A robot vacuum's suction blower draws air up through a hole in its seat. The joint between them must not leak.

- Seat: flat out to 46 mm diameter, with a 28 mm hole.
- Blower: flat underside with a 26 mm inlet on the same axis. Screws on rigid bosses hold it 2 mm above the seat.
- Pressure: up to 4,000 Pa below the surroundings inside the joint.
- The blower turns at 28,000 rpm; the joint should pass on little of its hum.
- It is placed by hand before the blower goes on, and must stay put meanwhile.
- It must not cover the hole, even when placed slightly off centre.
- Quantity: 60,000 a year.

The bosses fix the gap at 2 mm, so the thickness decides the squeeze. The foam must have closed cells, as air would leak through open ones. At 3 mm thick it is squeezed by 1 mm, a third. That takes up unevenness in both faces without loading the screws much, and soft foam carries little vibration into the seat.

The ring is 42 mm outside, 2 mm inside the edge of the flat seat. Its bore is 29 mm, so it can sit 0.5 mm off centre before it reaches the 28 mm hole. Between them lies a land 6.5 mm wide; how tight it is at 4,000 Pa has to be tested.

One face is self-adhesive and holds the ring while the blower is lowered onto it. A flat ring of one thickness needs no mould: a steel-rule die cuts it from sheet.

The model, in build123d:

```python
"""Fan gasket."""

from build123d import *

DRAFT = 1.0
ALONG = {"z": Plane.XY, "x": Plane.YZ, "y": Plane.XZ}  # sketches read (x, y), (y, z) and (x, z)


def circles(d, *places):
    with BuildSketch() as s:
        with Locations(*(places or [(0, 0)])):
            Circle(d / 2)
    return s.sketch


def prism(sketch, a, b, draft=0.0, axis="z"):
    """The sketch, lying at a on the axis, extruded to b; it narrows toward b by the draft."""
    start, end = (-a, -b) if axis == "y" else (a, b)
    solids = []
    for face in sketch.faces():
        with BuildPart() as p:
            extrude(face if face.normal_at().Z > 0 else -face, amount=abs(b - a), taper=draft)
        solids.append(ALONG[axis].offset(start) * (p.part if end > start else p.part.mirror(Plane.XY)))
    return Part([solid for part in solids for solid in part.solids()])


def pad(sketch, a, b, draft=DRAFT, axis="z"):
    add(prism(sketch, a, b, draft, axis))


with BuildPart() as p:
    pad(circles(42) - circles(29), 0, 3, 0)

result = p.part
```
